It covers a 24 V motor driver in a dry vehicle bay. Positions are from the middle of the base's top face; connectors are at the front (-y), ends and back.

- Base 171 x 65 x 4; M3 threads at (±81.2, ±10.5). Vehicle screws at (±82, ±26), heads 5.6, stay reachable.
- Board 150 x 59.6, top at 7.6, with free 3.7 holes at (±65.5, -24.5); the base has 4.2 holes below.
- Upright signal sockets at y -20.5, x -44.5, 16.3, 43.3 (9.7 wide) and -19 (12.7 wide), 7.4 deep with a latch 1.4 further forward, tops at 17.5.
- Upright phase sockets, 5.2 x 11.9, at (±69.7, -1), tops at 18.6.
- USB socket: x -7, 7.5 x 2.5, mouth at y -31.3, middle at 8.9. A tongue of the board under it, up to 10.6 wide, reaches y -30.6.
- Battery inlet: x 0, 15.5 wide, from 7.6 to 16, mouth at y 32.5.
- Lamp at (0, -21.8).
- Capacitors reach 31 within x ±58, behind y -9.
- 3,000 a year; flame-retardant.

One moulding replaces a folded box with many cut-outs. PC-ABS V0 gives the flame rating, with 2 mm walls and 1.5 degrees of draft.

The front deck lies at 15, so the upright sockets stand out through windows that draw with the mould. Behind it a block rises to 35 over the capacitors; a strip of it runs on to both ends.

The body is 156 long, which leaves 1.2 beside the vehicle's screw heads. Tabs 2.4 thick at both ends take four M3 screws.

The USB slot faces sideways and needs the mould's only slide. The wall there is thinned to 0.8, so the cover slides down past the socket and a plug still reaches in. The battery inlet gets a notch open at the rim, with sloping sides.

Two pins enter the board's holes about 1 mm before the rim reaches the USB socket, and then hold the cover within 0.1. Each is a cross of thin ribs, so the deck shows no sink marks.

The model, in FreeCAD:

```python
"""Driver cover. Here z = 0 is the base's underside, 4 below the brief's datum."""

import math
import FreeCAD as App
import Part
from FreeCAD import Vector

BASE_L = 171
BASE_W = 65
BASE_T = 4
HOOD_L, HOOD_WALL, HOOD_DRAFT, HOOD_CORNER, HOOD_EDGE = 156, 2, 1.5, 1, 0.6
DECK_Z, BLOCK_Z, BLOCK_L, BLOCK_Y, EAR_Y = 19, 39, 124, -12, 10
FOOT_L, FOOT_W, FOOT_T, FOOT_SCREW_X, FOOT_SCREW_Y, FOOT_HOLE = 170, 33, 2.4, 81.2, 10.5, 3.4
SIGNAL_SOCKETS = ((-44.5, 3), (-19, 4), (16.3, 3), (43.3, 3))  # x and columns: left encoder, I/O, bus, right encoder
SIGNAL_PITCH = 3
SIGNAL_WINDOW_Y = -22
SIGNAL_WINDOW_W = 12
SIGNAL_WINDOW_END = 2.1
PHASE_X = 69.7
PHASE_Y = -1
PHASE_WINDOW = (8, 12.8)
LAMP_AT, LAMP_D = (0, -21.8), 2.6
USB_X, USB_SLOT, USB_SHELL, USB_WALL = -7, (10, 3.5), (7.5, 5, 2.5), 0.8  # USB Micro-B
GUIDES = [(-65.5, -24.5), (65.5, -24.5)]
GUIDE_D = (3.3, 3.6)
GUIDE_TIP = 1
GUIDE_Z = 0.3
GUIDE_RIB = (0.85, 1.2)  # each pin is a cross of two ribs, thin enough to leave no sink in the deck
XT60_SIZE = (15.5, 18.2, 8.4)
XT60_GAP = 0.6
BOARD_T = 1.6
BOARD_Z = 10
BOARD_TOP = BOARD_Z + BOARD_T
FOOT_SCREWS = [(i * FOOT_SCREW_X, j * FOOT_SCREW_Y) for i in (-1, 1) for j in (-1, 1)]

# drawing planes, with normals +z, -y and +x
XY = App.Rotation()
XZ = App.Rotation(Vector(1, 0, 0), 90)
YZ = App.Rotation(Vector(1, 1, 1), 120)


def outline(corners, plane=XZ, offset=0):
    """A closed wire through (u, v) corners; a third number rounds that corner."""
    points = [plane.multVec(Vector(c[0], c[1], offset)) for c in corners]
    runs = []
    for i, corner in enumerate(corners):
        p = points[i]
        if len(corner) == 2:
            runs.append([p])
            continue
        radius = corner[2]
        back = (points[i - 1] - p).normalize()
        ahead = (points[(i + 1) % len(points)] - p).normalize()
        half = back.getAngle(ahead) / 2
        reach = radius / math.tan(half)
        middle = (back + ahead).normalize() * (radius / math.sin(half) - radius)
        runs.append([p + back * reach, p + middle, p + ahead * reach])
    edges = []
    for last, run in zip(runs[-1:] + runs[:-1], runs):
        edges.append(Part.LineSegment(last[-1], run[0]).toShape())
        if len(run) == 3:
            edges.append(Part.Arc(*run).toShape())
    return Part.Wire(edges)


def rectangle(x, y, length, width, radius, plane=XY, offset=0):
    """A rounded rectangle centred on (x, y)."""
    signs = ((-1, -1), (1, -1), (1, 1), (-1, 1))
    return outline([(x + i * length / 2, y + j * width / 2, radius) for i, j in signs], plane, offset)


def hood_body(inset):
    """The cover's drafted deck and T-shaped block; with an inset, the room under them."""
    x, y, block, lean = HOOD_L / 2 - inset, BASE_W / 2 - inset, BLOCK_L / 2 - inset, math.tan(math.radians(HOOD_DRAFT))
    front, ear, deck, top = BLOCK_Y + inset, EAR_Y + inset, DECK_Z - inset, BLOCK_Z - inset

    def box(z):
        k = (z - BASE_T) * lean
        return rectangle(0, 0, 2 * (x - k), 2 * (y - k), HOOD_CORNER, XY, z)

    def step(z):
        k = (z - DECK_Z) * lean
        half = [(block - k, front + k, HOOD_CORNER), (block - k, ear + k, HOOD_CORNER), (BASE_L / 2, ear + k), (BASE_L / 2, -BASE_W)]
        return outline([(-u, *rest) for u, *rest in half[::-1]] + half, XY, z)

    notch = Part.makeLoft([step(deck), step(top)], True, True)
    notch = notch.makeFillet(HOOD_CORNER - 0.2, [e for e in notch.Edges if e.CenterOfMass.z < deck + 0.01])

    low = Part.makeLoft([box(BASE_T), box(deck)], True, True)
    low = low.makeFillet(HOOD_EDGE, [e for e in low.Edges if e.CenterOfMass.z > deck - 0.01])

    body = Part.makeLoft([box(BASE_T), box(top)], True, True).cut(notch)
    body = body.makeFillet(HOOD_EDGE, [e for e in body.Edges if e.CenterOfMass.z > top - 0.01])
    # the deck's rim is eased too
    under = Part.makeBox(BASE_L, BASE_W, DECK_Z, Vector(-BASE_L / 2, ear - HOOD_CORNER - BASE_W, deck - DECK_Z))
    return body.cut(under).fuse(low).removeSplitter()


def deck_windows():
    wires = []
    for x, columns in SIGNAL_SOCKETS:
        wires.append(rectangle(x, SIGNAL_WINDOW_Y, columns * SIGNAL_PITCH + 2 * SIGNAL_WINDOW_END, SIGNAL_WINDOW_W, 0.6, XY, DECK_Z))
    for x in (-PHASE_X, PHASE_X):
        wires.append(rectangle(x, PHASE_Y, *PHASE_WINDOW, 0.6, XY, DECK_Z))
    windows = [Part.Face(wire).extrude(Vector(0, 0, -HOOD_WALL)) for wire in wires]
    windows.append(Part.makeCylinder(LAMP_D / 2, HOOD_WALL, Vector(*LAMP_AT, DECK_Z - HOOD_WALL)))
    return windows


def usb_slot():
    slot = rectangle(USB_X, BOARD_TOP + USB_SHELL[2] / 2, *USB_SLOT, 0.8, XZ, BASE_W / 2)
    return Part.Face(slot).extrude(Vector(0, HOOD_WALL + 1, 0))


def inlet_notch(proud=0):
    """Through the back wall; proud draws it on outward."""
    half, top = XT60_SIZE[0] / 2 + XT60_GAP, BOARD_TOP + XT60_SIZE[2] + XT60_GAP
    foot = half + (top - BASE_T) * math.tan(math.radians(2 * HOOD_DRAFT))
    notch = outline([(-foot, BASE_T), (foot, BASE_T), (half, top, 0.6), (-half, top, 0.6)], XZ, -BASE_W / 2 - proud)
    return Part.Face(notch).extrude(Vector(0, -(proud + HOOD_WALL + 1), 0))


def guide_pins():
    (thin, thick), (tip, root), top = (d / 2 for d in GUIDE_D), (t / 2 for t in GUIDE_RIB), DECK_Z - HOOD_WALL
    ribs = []
    for plane in (XZ, YZ):
        rib = outline([(-tip, GUIDE_Z), (tip, GUIDE_Z), (root, top), (-root, top)], plane, -(thick + 1))
        ribs.append(Part.Face(rib).extrude(plane.multVec(Vector(0, 0, 2 * (thick + 1)))))
    profile = outline([(0, GUIDE_Z), (thin - GUIDE_TIP, GUIDE_Z), (thin, GUIDE_Z + GUIDE_TIP), (thick, top), (0, top)])
    # turned so that the seam falls between the ribs
    envelope = Part.Face(profile).revolve(Vector(0, 0, 0), Vector(0, 0, 1), 360).rotated(Vector(0, 0, 0), Vector(0, 0, 1), 45)
    pin = ribs[0].fuse(ribs[1]).removeSplitter().common(envelope)
    return [pin.translated(Vector(*at, 0)) for at in GUIDES]


def hood_room():
    lean, outside = (DECK_Z - HOOD_WALL - BASE_T) * math.tan(math.radians(HOOD_DRAFT)), -BASE_W / 2
    channel = [(outside + USB_WALL, BASE_T), (outside + HOOD_WALL + 1, BASE_T), (outside + HOOD_WALL + 1, DECK_Z - HOOD_WALL), (outside + USB_WALL + lean, DECK_Z - HOOD_WALL)]
    # the wall is thinner where it slides down over the USB socket
    reach = USB_SLOT[0] / 2 + 1
    relief = Part.Face(outline(channel, YZ, USB_X - reach)).extrude(Vector(2 * reach, 0, 0))
    return hood_body(HOOD_WALL).fuse(relief).removeSplitter()


notch, pins = inlet_notch(), guide_pins()

foot = Part.Face(rectangle(0, 0, FOOT_L, FOOT_W, HOOD_CORNER, XY, BASE_T)).extrude(Vector(0, 0, FOOT_T))
foot = foot.cut([Part.makeCylinder(FOOT_HOLE / 2, FOOT_T, Vector(x, y, BASE_T)) for x, y in FOOT_SCREWS])

cover = hood_body(0).fuse(foot).removeSplitter()
cover = cover.cut(hood_room())
cover = cover.cut(deck_windows())
cover = cover.cut(usb_slot())
cover = cover.cut(notch)
cover = cover.fuse(pins).removeSplitter()

result = cover
Part.show(result)
```
